Background: a mobile robot's body is a shallow welded box, and this part is its four sides. Heights are from the floor plate's underside, positions from the centre, x to the rear and y to the right.

- Floor plate, of steel, is 446.6 mm square with 23.3 mm corners. Two steel rim plates at the top follow the same outline, one along the front and one along the rear, and reach 101 mm along the sides. The rims' upper faces lie at 130.5, where a lid rests.
- Casters swing underneath, up to height -15.
- Posts load the rims 12.5 mm inside the wall, up to 187 N each.
- Rear, at height 78: two 22 mm controls at y 0 and 85, the second with a key 2.8 mm wide reaching 12.7 mm up from its centre; a 16 mm socket at y 155.
- Right side: a 22 mm control at x -160, height 78.
- Front: a housing on two M3 screws at y -16.5 and 38.5, height 88, with an 18 mm bush at y 11, height 76.
- People see and wipe it. Yearly need: 50.

Floor and rims are steel and get welded in, so the wall is steel too: 1.5 mm DC01, powder coated afterwards. I cut one flat strip with every opening in it, roll four corners and close the ring with a single butt weld in the rear wall. Four separate panels would put a visible seam at each corner.

Outside it measures 450 mm square with 25 mm corners, which leaves 0.2 mm round the plates inside. It is 140.5 mm high. The upper edge ends flush with the rims, so the lid lies on both. The lower edge hangs 10 mm below the floor and hides its weld, yet stays 5 mm above the swinging casters.

Control holes are 22.3 mm, and one has a 3.2 mm keyway so that its control can't turn. The front housing's screws get 4.2 mm holes for self-clinching M3 nuts.

The model, in CadQuery:

```python
"""Body wall.

z = 0 is its lower edge, 10 below the floor plate's underside. The heights in the constants count from the ground, where that underside lies at 132."""

import cadquery as cq

SHEET = 1.5
CLINCH = {3: (4.2, 6.3, 1.5), 4: (5.4, 7.9, 2)}  # self-clinching nuts: hole, body, height
GX_PLAY = 0.2
CHARGE_GX = 16
BODY, BODY_R = 450, 25
BODY_BOTTOM, BODY_TOP = 122, 264
WALL_H = BODY_TOP - SHEET - BODY_BOTTOM
PANEL_Z, STOP_Y, SWITCH_Y, CHARGE_Y = 210, 0, 85, 155  # rear wall
SIDE_STOP_X = -160  # a second stop button in the right wall, in reach from the front
PANEL_HOLE, KEYWAY_W, KEYWAY_H = 22.3, 3.2, 13  # IEC 60947-5-1; the keyway keeps the main switch from turning
RECEIVER_Y, RECEIVER_Z = 11, 220
EAR_X = 27.5
RADIO_LEAD_Y = -12
RADIO_BUSH_D = 18
FRONT_WALL_HOLES = [(RECEIVER_Y - EAR_X, RECEIVER_Z, CLINCH[3][0]), (RECEIVER_Y + EAR_X, RECEIVER_Z, CLINCH[3][0]), (RECEIVER_Y, RECEIVER_Z + RADIO_LEAD_Y, RADIO_BUSH_D + 0.5)]
REAR_WALL_HOLES = [(STOP_Y, PANEL_Z, PANEL_HOLE), (SWITCH_Y, PANEL_Z, PANEL_HOLE), (CHARGE_Y, PANEL_Z, CHARGE_GX + GX_PLAY)]

inside = (
    cq.Workplane("XY")
    .rect(BODY - 2 * SHEET, BODY - 2 * SHEET)
    .extrude(WALL_H)
    .edges("|Z")
    .fillet(BODY_R - SHEET)
)
wall = cq.Workplane("XY").rect(BODY, BODY).extrude(WALL_H).edges("|Z").fillet(BODY_R).cut(inside)

for side, cuts in ((-1, FRONT_WALL_HOLES), (1, REAR_WALL_HOLES)):
    for y, z, d in cuts:
        wall = wall.cut(cq.Workplane("YZ").center(y, z - BODY_BOTTOM).circle(d / 2).extrude(side * BODY))

wall = wall.cut(
    cq.Workplane("YZ")
    .center(SWITCH_Y, PANEL_Z + KEYWAY_H / 2 - BODY_BOTTOM)
    .rect(KEYWAY_W, KEYWAY_H)
    .extrude(BODY)
)
wall = wall.cut(
    cq.Workplane("XZ")
    .center(SIDE_STOP_X, PANEL_Z - BODY_BOTTOM)
    .circle(PANEL_HOLE / 2)
    .extrude(-BODY)
)

result = wall
```
